Air is drawn from a hollow vacuum bar, 90 mm wide, through a 38 mm port in its top. Around the port are four M5 threads on a 66 mm circle, and a flat gasket seals the joint. A corrugated hose of 45 mm bore and 53 mm outside, with a plain cuff 30 mm long, has to be pushed on above the port and held by a clip; the vacuum is 28 kPa, the flow about 30 m³/h, and the bar moves up and down by 15 mm, so the hose tugs a little. Make 120 a year, light enough to ride on the bar.

The port and hose fix the two diameters: a bore of 38 mm, so that nothing narrows the flow, and an outside of 45 mm for the hose. The wall of 3.5 mm is far more than 28 kPa needs, and firm under the clip. At 30 m³/h the air moves at about 7 m/s.

It is turned from 6061-T6 bar in two chuckings. The flange is 78 mm across and 6 thick, which leaves 6 mm to each edge of the bar and 3 mm of metal outside the 5.5 mm screw holes.

The whole part is 58 mm long. The hose covers the top 30, so 22 mm stay free above the flange, room for the screw heads under the hose. The top 3 mm taper by 1 mm in radius, so that the cuff starts easily.

The model, in CadQuery:

```python
"""Hose spigot."""

import math
import cadquery as cq

CLEAR = {4: 4.5, 5: 5.5, 6: 6.6, 8: 9, 10: 11, 12: 13.5, 16: 18}  # clearance holes, ISO 273 medium; only M16 is wider, 18 for 17.5
SPIGOT_D = 78
SPIGOT_T = 6
SPIGOT_L = 58
SPIGOT_CIRCLE = 66
HOSE_BORE = 45
PIPE_BORE = 38


def grid(dx, dy):
    return [(i * dx / 2, j * dy / 2) for i in (-1, 1) for j in (-1, 1)]


def on_circle(d):
    """Four holes on a bolt circle, at 45 degrees."""
    return grid(d / math.sqrt(2), d / math.sqrt(2))


SPIGOT = [(SPIGOT_D / 2, 0), (SPIGOT_D / 2, SPIGOT_T), (HOSE_BORE / 2, SPIGOT_T), (HOSE_BORE / 2, SPIGOT_L - 3), (HOSE_BORE / 2 - 1, SPIGOT_L)]

spigot = (
    cq.Workplane("XZ")
    .polyline([(PIPE_BORE / 2, 0), *SPIGOT, (PIPE_BORE / 2, SPIGOT_L)])
    .close()
    .revolve(360, (0, 0), (0, 1))
)
holes = (
    cq.Workplane("XY")
    .pushPoints(on_circle(SPIGOT_CIRCLE))
    .circle(CLEAR[5] / 2)
    .extrude(SPIGOT_T)
)

result = spigot.cut(holes)
```
